Body tube of an electric cylinder with 300 mm of stroke. It guides the piston and stops it from turning. Datum: the lower end face and the axis.

- End caps seat 600 mm apart, each with a 65.92 mm spigot, 12 mm long, carrying an O-ring.
- The piston's plastic bands measure 59.9 mm across.
- A bronze key on the piston, 8 mm wide and 28 mm long with round ends, stands out to 31.8 mm from the axis, at 90 degrees. It takes 5.7 N m over the whole stroke.
- Grease is injected at 80 mm height and 22.5 degrees, through a port closed by an M5 screw.
- Four 6.35 mm tie rods pass outside on an 84 mm circle.
- End load through the wall: 6,440 N.
- 720 a year, indoors.

The key needs a straight slot along the whole bore, which is slow to cut in a 600 mm tube. At 720 a year, 432 m of profile, an extrusion with the slot already in it is worth its die. Extrusion alone holds a 60 mm bore only to some tenths of a millimetre, and the 59.9 mm bands would bind in a tight one, so the profile's bore is drawn to H11, 60.00 to 60.19 mm. That leaves the bands 0.10 to 0.29 mm of play. The alloy is 6063-T6, black anodised, which gives the sliding bands and key a harder surface.

The section is 70 mm outside and 60 mm inside, leaving 3.8 mm to the tie rods. The slot is 8.4 mm wide and reaches 32.4 mm from the axis, so the key clears its floor by 0.6 mm and at least 2.3 mm of wall remains. The key's side sees about 184 N on 42 mm², or 4 MPa.

After sawing, both ends are faced and bored to 66 mm, 13 mm deep, for the spigots, with a lead-in for the O-ring. That leaves a 2 mm wall, and 1.5 mm or 323 mm² at the very end, which takes 6,440 N at 20 MPa. The M5 grease port goes through the full 5 mm wall.

CAD program (build123d, mm):

```python
"""Barrel."""

from build123d import *

OVERTRAVEL = 4
FLANGE_Z = 295
FLANGE_H = 35
CAP_Z = FLANGE_Z + FLANGE_H
CAP_H = 28
BARREL_Z, BARREL_L, BARREL_D, BARREL_BORE = CAP_Z + CAP_H, 600, 70, 60
SPIGOT_D = 66
SPIGOT_L = 12
KEYWAY = (8.4, 32.4)
BEARING_Z, BEARING = 377, (15, 35, 11)  # a matched pair of 7202 B, the outer rings' broad faces together
RETAINER_Z = BEARING_Z + 2 * BEARING[2]
RETAINER = (40, 29, 10)
BUFFER_LOW = (36, 24, 20)
NUT_Z = RETAINER_Z + RETAINER[2] + BUFFER_LOW[2] + OVERTRAVEL
NUT_FLANGE = (58, 44, 10)
GREASE_Z = NUT_Z + NUT_FLANGE[2] / 2
GREASE_TURN = 22.5


def flat_face(corners):
    return Face(Wire.make_polygon([Vector(p) for p in corners]))


def turned(profile, mode=Mode.ADD):
    """Revolves (diameter, z) corners about z."""
    revolve(flat_face([(d / 2, 0, z) for d, z in profile]), Axis.Z, mode=mode)


def pierce(plane, points, d, depth):
    """Round holes that go into the plane."""
    with Locations(*[plane.location * Pos(x, y) for x, y in points]):
        Cylinder(d / 2, depth, align=(Align.CENTER, Align.CENTER, Align.MAX), mode=Mode.SUBTRACT)


GREASE_PORT = Rot(0, 0, GREASE_TURN) * Pos(BARREL_D / 2, 0, GREASE_Z - BARREL_Z) * Rot(0, 90, 0)

width, reach = KEYWAY
with BuildPart() as barrel:
    with BuildSketch():
        Circle(BARREL_D / 2)
        Circle(BARREL_BORE / 2, mode=Mode.SUBTRACT)
        Rectangle(width, reach, align=(Align.CENTER, Align.MIN), mode=Mode.SUBTRACT)
    extrude(amount=BARREL_L)
    for z, way in ((0, 1), (BARREL_L, -1)):
        depth = z + way * (SPIGOT_L + 1)
        turned([(0, z), (SPIGOT_D + 1, z), (SPIGOT_D, z + way * 1.5), (SPIGOT_D, depth), (0, depth)], Mode.SUBTRACT)
    pierce(Plane(GREASE_PORT), [(0, 0)], 5, BARREL_D / 4)  # M5

result = barrel.part
```
